Hold a lithium pouch cell on its shelf, and let the owner take it out again without prising or bending it.

The cell is 32 mm across, 20 mm front to back and 6 mm thick, and weighs 6 g. The shelf is flat printed plastic, 20 mm deep; the cell's front edge stands 0.6 mm ahead of it. Measured from the cell's front edge, free space runs 14 mm forward to the case's opening, in a passage 20 mm wide. There is 8.4 mm of height above the shelf, and the cell needs at least 1 mm of that to swell.

Indoor use, about 400 a year. The only access is from the front.

Access from the front only suggests stretch-release foam tape: pulled along its own plane, it thins and lets go of both faces, so nobody has to lever the pouch.

The strip is cut from 1 mm sheet. Cell and pad together are 7 mm high, which leaves 1.4 mm for swelling.

It is 31 mm long and 16 mm wide. The rear 18 mm is the bond, about 290 mm² under a 6 g cell. The other 13 mm keeps its liner and is the pull tab. Placed with 12 mm showing ahead of the cell, the tab stays inside the free space and can still be gripped once the case is open. The width leaves 2 mm a side in the passage, and the corners are rounded to 2 mm.

The model, in FreeCAD:

```python
"""Cell pad."""

import FreeCAD as App
import Part
from FreeCAD import Vector

PAD_GRIP, PAD_TAB, PAD_W, PAD_T, PAD_R = 18, 13, 16, 1, 2
PAD_L = PAD_GRIP + PAD_TAB

pad = Part.makeBox(PAD_L, PAD_W, PAD_T, Vector(-PAD_L / 2, -PAD_W / 2, 0))
corners = [e for e in pad.Edges if abs(e.BoundBox.ZLength - PAD_T) < 0.01]
pad = pad.makeFillet(PAD_R, corners)

result = pad
Part.show(result)
```
